A sheet-metal shelf carries four drone pumps that shake it at 50 Hz, and its free front edge must be tied back to the upright it is bent from. Measure from the corner where the shelf's top meets the upright's front. On the centreline the shelf has a 4.4 mm hole 90 mm forward, and the upright one 48 mm up; screws can enter only from below and from behind. A pipe 15.2 mm thick runs forward from the upright, its axis 20 mm above the shelf, and ends 80.6 mm forward. The pump heads leave a 30 mm wide gap, and an electronics case begins 62 mm above the shelf. At 3 g the pumps, 38 N at 50 mm forward, pull the upper joint with 40 N. The place is wet with spray; 10,000 a year.

The pipe blocks the straight line between the holes, so the stay is an elbow: an arm over the pipe and a leg down in front of it. The arm's underside is 27.8 mm above the shelf, 0.2 mm over the pipe, and the leg starts 1.4 mm beyond its end. The top falls from 60 mm at the upright to about 46 mm, below the case.

Glass-filled nylon needs no protection here and takes thread-forming screws directly, so there are no nuts to hold in this narrow gap. The stay is 16 mm wide, which leaves 7 mm to the pumps on each side.

Both faces are cored to a 2.4 mm web and rims, an I-section that is stiff for its weight. The 40 N bends the 15 mm deep leg by up to 1.9 N·m on 440 mm³, or 4.4 MPa. An 8 mm boss with a 3.2 mm pilot receives each screw; core pins form the pilots in the mould.

CAD program (CadQuery, mm):

```python
"""Pump stay. Ties the shelf's front to the upright, over the pipe. y points forward and z up; the corner of shelf and upright lies at y = 131, z = 330."""

import math
import cadquery as cq

DRAFT = 1  # degrees, on mouldings and die castings
PILOT = {2.9: 2.4, 3.9: 3.2}  # pilot holes of thread-forming screws
SIDES = (1, -1)
CASE_BACK = 131
PUMP_Z = 350
PUMP_Y = (158, 204)
PUMP_HALF = 20


def cos(degrees):
    return math.cos(math.radians(degrees))


def tan(degrees):
    return math.tan(math.radians(degrees))


def outline(corners, x, inset=0.0):
    """A wire at x through corners (y, z, radius), given anticlockwise, with every side moved in by inset."""
    points, ends = [cq.Vector(c[0], c[1], 0) for c in corners], []
    for k, (corner, p) in enumerate(zip(corners, points)):
        a, b = (p - points[k - 1]).normalized(), (points[(k + 1) % len(points)] - p).normalized()
        turn = math.degrees(math.atan2(a.cross(b).z, a.dot(b)))
        inward = cq.Vector(0, 0, 1).cross(a + b).normalized()
        p = p + inward * (inset / cos(turn / 2))
        r = max(corner[2] - inset * math.copysign(1, turn), 0.5)
        reach = r * abs(tan(turn / 2))
        ends.append((p - a * reach, p + inward * math.copysign(r / cos(turn / 2) - r, turn), p + b * reach))
    wire = cq.Workplane("YZ", origin=(x, 0, 0)).moveTo(ends[-1][2].x, ends[-1][2].y)
    for start, crown, end in ends:
        wire = wire.lineTo(start.x, start.y).threePointArc((crown.x, crown.y), (end.x, end.y))
    return wire.close().val()


def tiers(levels, corners):
    """A ruled loft through levels (x, inset)."""
    return cq.Workplane(obj=cq.Solid.makeLoft([outline(corners, x, inset) for x, inset in levels], True))


def drafted(corners, x0, x1, draft=DRAFT, inset=0.0):
    """A prism with its outline at x0, narrowing toward x1 by the draft."""
    return tiers([(x0, inset), (x1, inset + abs(x1 - x0) * tan(draft))], corners)


def parted(corners, half, draft=DRAFT):
    """A prism that is drafted both ways from its parting at x = 0."""
    return tiers([(x, abs(x) * tan(draft)) for x in (-half, 0, half)], corners)


SHELF_Z = PUMP_Z - PUMP_HALF
STAY_FOOT, STAY_HEAD = 221, 378  # the stay's screws: y on the shelf, z on the upright
STAY_OUTLINE = [
    (CASE_BACK, STAY_HEAD - 12, 1),
    (PUMP_Y[0] - 8, PUMP_Z + 7.8, 4),
    (STAY_FOOT - 8, PUMP_Z + 7.8, 5),
    (STAY_FOOT - 8, SHELF_Z, 1),
    (STAY_FOOT + 7, SHELF_Z, 1),
    (STAY_FOOT + 7, STAY_HEAD - 2, 14),
    (CASE_BACK, STAY_HEAD + 12, 1),
]
STAY_PILOTS = [((0, STAY_FOOT, SHELF_Z), (0, 0, -1)), ((0, CASE_BACK, STAY_HEAD), (0, -1, 0))]  # mouth, the way out

stay = parted(STAY_OUTLINE, 8, 0.6)

# Pockets from both faces, to a rim and a web
for s in SIDES:
    stay = stay.cut(drafted(STAY_OUTLINE, s * 8, s * 2.4 / 2, 2 * DRAFT, 2.4))

# Screw bosses
stay = stay.union(cq.Workplane("XY", origin=(0, STAY_FOOT, SHELF_Z + 1)).circle(8 / 2).extrude(17))
stay = stay.union(cq.Workplane("ZX", origin=(0, CASE_BACK + 1, STAY_HEAD)).circle(8 / 2).extrude(17))

# Tapered pilot holes
r = PILOT[3.9] / 2
for at, out in STAY_PILOTS:
    bottom = cq.Vector(*at) - cq.Vector(*out) * 15.5
    stay = stay.cut(cq.Workplane(obj=cq.Solid.makeCone(r - 0.1, r + 0.5, 15.5 + 40, bottom, cq.Vector(*out))))

result = stay
```
